Each of the three hand wheels on our milling machine needs a spacer on its feed screw. At two of them it also carries the graduated dial. Measure from the outer face of the bearing behind it. The screw's journal is 17 mm, and the wheel's hub seats at 30 mm, held by an M12 nut, which clamps it at two of the wheels. The bearing's inner ring is about 22.8 mm across. Its outer ring starts at 23.1 mm and stands still. On one screw a turning sleeve, 30 mm across, takes the bearing's place. The first 6 mm can lie in a 35 mm recess. The dial has a bore of 34.05 mm, sits from 6.5 to 29.8 mm, and is locked by its own set screw at any angle. A stalled feed sends 7 kN of thrust through the spacer. Coolant and hands reach it. We need 600 a year.

The job is a 30 mm spacer that turns with the screw and gives the dial a round seat. I turn it from steel C45 and chrome it against coolant and hands.

The bore is 17.02 mm, a close sliding fit on the journal. The body is 34 mm across, 0.05 mm under the dial's bore, and clears the 35 mm recess by 0.5 mm all round. It is plain, so the dial can be locked at any angle.

Over the last 2 mm toward the bearing it steps down to 22 mm. That end presses on the inner ring alone, whereas the full 34 mm would rub on the outer ring, which stands still. With its chamfer this end face is 21 mm across and is the weakest section: 7,000 N / 119 mm² = 59 MPa. That leaves room for the nut's clamping.

The model, in OpenSCAD:

```openscad
// Dial sleeve. z = 0 is its end at the wheel's hub; the bearing's outer face lies at z = -30.

$fn = 96;

SLIP = 0.02;
JOURNAL = 17;
SLEEVE_L = 30;

// An outline of (radius, z), revolved about z.
module turned(profile) {
    rotate_extrude() polygon(profile);
}

module dial_sleeve() {
    bore = JOURNAL + SLIP;
    collar_d = 22;
    collar_l = 2;
    sleeve_d = 34;
    lead = 0.5;  // chamfer at both ends

    turned([
        [bore / 2, -SLEEVE_L],
        [collar_d / 2 - lead, -SLEEVE_L],
        [collar_d / 2, lead - SLEEVE_L],
        [collar_d / 2, collar_l - SLEEVE_L],
        [sleeve_d / 2, collar_l - SLEEVE_L],
        [sleeve_d / 2, -lead],
        [sleeve_d / 2 - lead, 0],
        [bore / 2, 0]
    ]);
}

dial_sleeve();
```
